Exhaust gas rises from a turbocharged diesel and must turn into a silencer that lies above the engine. This pipe leads it there, and also holds up the silencer's front end.

Its datum is the centre of its lower end, which is welded onto a flange with a 74 mm bore. The silencer's axis is level, 216 mm higher, and runs away from the riser. Along it, the end wall is at 190 mm and an inner baffle at 438 mm, both with 80 mm holes. Gas must come out beyond the baffle. The chamber before it should damp noise. Sleeves 40 mm long, with a bore of 80.9 mm, stiffen the joints at the flange and outside the end wall.

The pipe reaches 380 °C. Sway loads it with 170 N sideways, 600 mm from the riser. We build 300 a year.

The flange and the holes settle the tube: 80 mm outside with a 3 mm wall gives the flange's 74 mm bore without a step. It is S235, bent once by 90° and given heat-resistant paint after welding.

The bend's centre-line radius is 135 mm. That leaves 216 - 135 = 81 mm of straight tube above the flange. On the level side the bend ends 13 mm before the second sleeve begins, so both sleeves slide over round tube.

The pipe runs on 60 mm past the baffle. Before it, six cross-drillings of 12 mm, 25 mm apart and turned by 90° in turn, make twelve ports. They open into the chamber before the baffle, which helps to damp the noise.

Sway twists the riser with 170 x 0.6 = 102 N m. Over a polar section modulus of 26,900 mm³ that is 4 MPa of shear. Bending at the foot, 170 x 0.216 = 37 N m, adds 3 MPa.

The model, in FreeCAD:

```python
"""Inlet pipe, drawn in the generator set's frame: the centre of its lower end, the brief's datum, lies at (-478, 265, 1274).

Z points up, and the level side runs along +X.
"""

import FreeCAD as App
import Part
from FreeCAD import Vector

EXHAUST_Y = 265
RISER_X = -478
CLAMP_Z = 1265
EXHAUST_D = 80
SILENCER_Z = 1490
BAFFLE_X = (-40, 260)
SILENCER = (EXHAUST_Y, SILENCER_Z)
EXHAUST_WALL, PORT_D, FLANGE_RING = 3, 12, 8
VEE_GASKET = 2
INLET_Z = CLAMP_Z + VEE_GASKET / 2 + FLANGE_RING
Y = Vector(0, 1, 0)
Z = Vector(0, 0, 1)


def rod(a, b, d):
    return Part.makeCylinder(d / 2, (b - a).Length, a, b - a)


def bent(points, radius, d):
    """Rod through three points, with a square bend of the centre-line radius at the middle one."""
    start, corner, end = [Vector(*p) for p in points]
    a, b = (start - corner).normalize(), (end - corner).normalize()
    bend_start, bend_end = corner + a * radius, corner + b * radius
    section = Part.Face(Part.Wire(Part.makeCircle(d / 2, bend_start, a)))
    bend = section.revolve(bend_start + b * radius, b.cross(a), 90)
    return rod(start, bend_start, d).multiFuse([bend, rod(bend_end, end, d)]).removeSplitter()


def pipe(points, radius, d, bore):
    return bent(points, radius, d).cut(bent(points, radius, bore))


def inlet_route():
    return [(RISER_X, EXHAUST_Y, INLET_Z), (RISER_X, *SILENCER), (BAFFLE_X[0] + 60, *SILENCER)], 135


def perforations(baffle, side):
    """Cross holes on one side of the baffle, which make a resonator of the chamber there."""
    return [(Vector(baffle + side * (30 + 25 * k), *SILENCER), (Y, Z)[k % 2]) for k in range(6)]


route = inlet_route()
ports = perforations(BAFFLE_X[0], -1)

part = pipe(*route, EXHAUST_D, EXHAUST_D - 2 * EXHAUST_WALL)
part = part.cut([rod(at - way * EXHAUST_D, at + way * EXHAUST_D, PORT_D) for at, way in ports])

result = part
Part.show(result)
```
